When a robot's arm is folded for transport, it should have something to settle on, so that shaking in a van doesn't hang on its shoulder drive alone. Design that support.

It stands on a flat 6 mm deck that has one 6.6 mm hole, reached from below. Straight above the hole, the folded arm's underside is 52.7 mm over the deck. It is 50 mm wide there and slopes down toward the rear by 10 degrees. It should come close, but not touch in normal folding.

The worst load comes if the shoulder is driven down onto the support by mistake: 330 N m at 337 mm, or about 1 kN. The arm is black anodised and must not be scratched. It is open to rain, mud and sun. We build 40 robots a year, with one each.

The support must be softer than an anodised surface, yet bear 1 kN. Acetal does both and doesn't corrode. It must be a black, UV-stabilised grade, as plain white acetal turns chalky and brittle in the sun. A plain post, 30 mm across, is turned from rod.

Its height follows from the slope. The top has a 3 mm chamfer, so its flat is 24 mm wide. At the flat's rear edge the arm is about 50.6 mm over the deck. A post of 49 mm leaves 1.6 mm there, so the arm folds freely and settles after a slight droop.

A single M6 thread, in a hole 19 mm deep from below, holds it through the deck. The slope turns 1 kN into about 175 N sideways, which tips the post with 175 × 49 = 8.6 N m. The load itself, 26 mm from the foot's front edge, holds it down with 26 N m, so the screw is hardly pulled.

The part in build123d (millimetres):

```python
"""Arm rest."""

from build123d import *

LEAD_IN = 0.5
REST_D = 30
REST_H = 49


def outline(*corners):
    """A flat shape through corners (x, y), or (x, y, radius) where they are rounded."""
    with BuildSketch() as shape:
        Polygon(*[c[:2] for c in corners], align=None)
        for corner in corners:
            if len(corner) > 2:
                fillet(shape.vertices().sort_by_distance((*corner[:2], 0))[0], corner[2])
    return shape.sketch


def half_section(*corners):
    """The half section of a round piece through corners (diameter, z), or (diameter, z, chamfer)."""
    points = [Vector(c[0] / 2, c[1]) for c in corners]
    broken = []
    for k, corner in enumerate(corners):
        near = (points[k - 1], points[(k + 1) % len(points)])
        broken += [points[k] + (n - points[k]).normalized() * corner[2] for n in near] if len(corner) > 2 else [points[k]]
    return Plane.XZ * outline(*[(p.X, p.Y) for p in broken])


with BuildPart() as rest:
    revolve(half_section((6, 0), (REST_D, 0, LEAD_IN), (REST_D, REST_H, 3), (0, REST_H), (0, 19), (6, 19)), Axis.Z)

result = rest.part
```
